Three push buttons sit side by side in the round wall of a phone stand. This is the left one. Their switches stand on one flat board, so this button is pressed at a slant to the wall. Distances run outward from the tip of its switch, along the press.

- Switch: key 1.8 mm across, 1.6 N, 0.2 mm travel. A foam dot, 3 across and 1.0 thick, goes between key and button, squeezed to 0.7.
- Wall: 2 mm thick, outer radius 32.3 at the button's height, growing 1.6 over 42 mm of height. Its upright axis lies 25.2 behind the tip and 13.5 to the right, seen from outside.
- Hole in the wall: 9.9 across, along the press.
- Next button: centre 13.5 to the right.
- Board of the switches: its face lies 2.0 behind the tip, and it ends 2.5 to the left of this switch's centre.
- Easy to find by touch; it must not fall out or turn.
- 100,000 a year.

At this place the wall leans by arcsin(13.5 / 32.3), about 25 degrees to the press, so a plain round cap would stand out on one side and sink on the other. The cap's face therefore follows the wall, 1 mm proud of it, and has a shallow dish of 30 mm radius that a fingertip finds.

The cap is moulded in ABS. Its sides narrow outward by 0.6 degrees, for the mould, so in the hole it is about 9.45 mm across, with 0.19 to 0.26 mm of play all round. Behind the wall a flange, 11.5 mm across and 1 mm thick, overlaps the hole by about 0.8 mm and keeps the cap in. It leaves about 2 mm to the next one. Its left edge reaches 3.1 mm behind the tip, beyond the end of the board. The flange has the wall's slope too, so it lies flat in one position only and keeps the cap from turning.

The inside is hollow, with 1.3 mm sides, so that the face does not sink as it cools, save perhaps over the plunger. This is about 2 mm thick under a face of 1.05 mm, and can leave a faint sink mark in the middle of the dish. It ends 0.7 mm from the key, which is the room for the squeezed foam.

CAD program (FreeCAD, mm):

```python
"""Mode button."""

import math
import FreeCAD as App
import Part
from FreeCAD import Vector

DRAFT = 0.6  # degrees, on the walls along a pull
WALL = 2.0
SHELL_Z = 10.0
SHELL_R_LOW = 31.1
SHELL_R_TOP = 32.7
BUTTON_Z = 42.0
BUTTON_PITCH = 13.5
BUTTON_D = 9.6
BUTTON_PROUD = 1.0
DISH_R, DISH_DEPTH = 30.0, 0.5
CAP_WALL, CAP_FLANGE_D, CAP_FLANGE_T, PLUNGER_D = 1.3, 11.6, 1.0, 2.2
SWITCH_H = 2.0
DOT_SQUEEZE = 0.3
RING_Z = 52.0
RING_R = 33.0
BOARD_T = 1.2
KEYS_Y = -22.0
FOAM_T = 1.0


def rise(d, start, end, draft=DRAFT):
    """Extrudes a disc from one level to another; it narrows toward the end by the draft."""
    height = abs(end - start)
    direction = Vector(0, 0, 1 if end > start else -1)
    return Part.makeCone(d / 2, d / 2 - height * math.tan(math.radians(draft)), height, Vector(0, 0, start), direction)


def shell_r(z, inset=0):
    """Radius of the lower shell at a height over the desk."""
    return SHELL_R_LOW + (SHELL_R_TOP - SHELL_R_LOW) * (z - SHELL_Z) / (RING_Z - SHELL_Z) - inset


SWITCH_Y = KEYS_Y - BOARD_T


def shell_cone(x, inset):
    """All inside a surface of the lower shell, as a button cap at x sees it: z outward from the switch's tip."""
    return Part.makeCone(
        shell_r(BUTTON_Z - BUTTON_D, inset),
        shell_r(BUTTON_Z + BUTTON_D, inset),
        2 * BUTTON_D,
        Vector(-x, -BUTTON_D, SWITCH_Y - SWITCH_H),
        Vector(0, 1, 0),
    )


x = -BUTTON_PITCH

reach, face_r = RING_R + SWITCH_Y, shell_r(BUTTON_Z, -BUTTON_PROUD)
out = Vector(x / face_r, 0, math.sqrt(face_r**2 - x**2) / face_r)
dish = Vector(-x, 0, SWITCH_Y - SWITCH_H) + out * (face_r - DISH_DEPTH + DISH_R) - Vector(0, DISH_R * (SHELL_R_TOP - SHELL_R_LOW) / (RING_Z - SHELL_Z), 0)

cap = rise(BUTTON_D, -reach / 2, reach).common(shell_cone(x, -BUTTON_PROUD))
top = max(cap.Faces, key=lambda f: f.CenterOfMass.z)
cap = cap.makeChamfer(0.4, top.Edges)
cap = cap.fuse(rise(CAP_FLANGE_D, -reach / 2, reach).common(shell_cone(x, WALL))).removeSplitter()  # flange behind the shell
cap = cap.cut(shell_cone(x, WALL + CAP_FLANGE_T))
cap = cap.cut(rise(BUTTON_D - 2 * CAP_WALL, -reach / 2, reach).common(shell_cone(x, CAP_WALL + DISH_DEPTH / 2 - BUTTON_PROUD)))
cap = cap.fuse(rise(PLUNGER_D, reach, FOAM_T - DOT_SQUEEZE).common(shell_cone(x, 0))).removeSplitter()
cap = cap.cut(Part.makeSphere(DISH_R, dish, Vector(1, 0, 0)))

result = cap.removeSplitter()
Part.show(result)
```
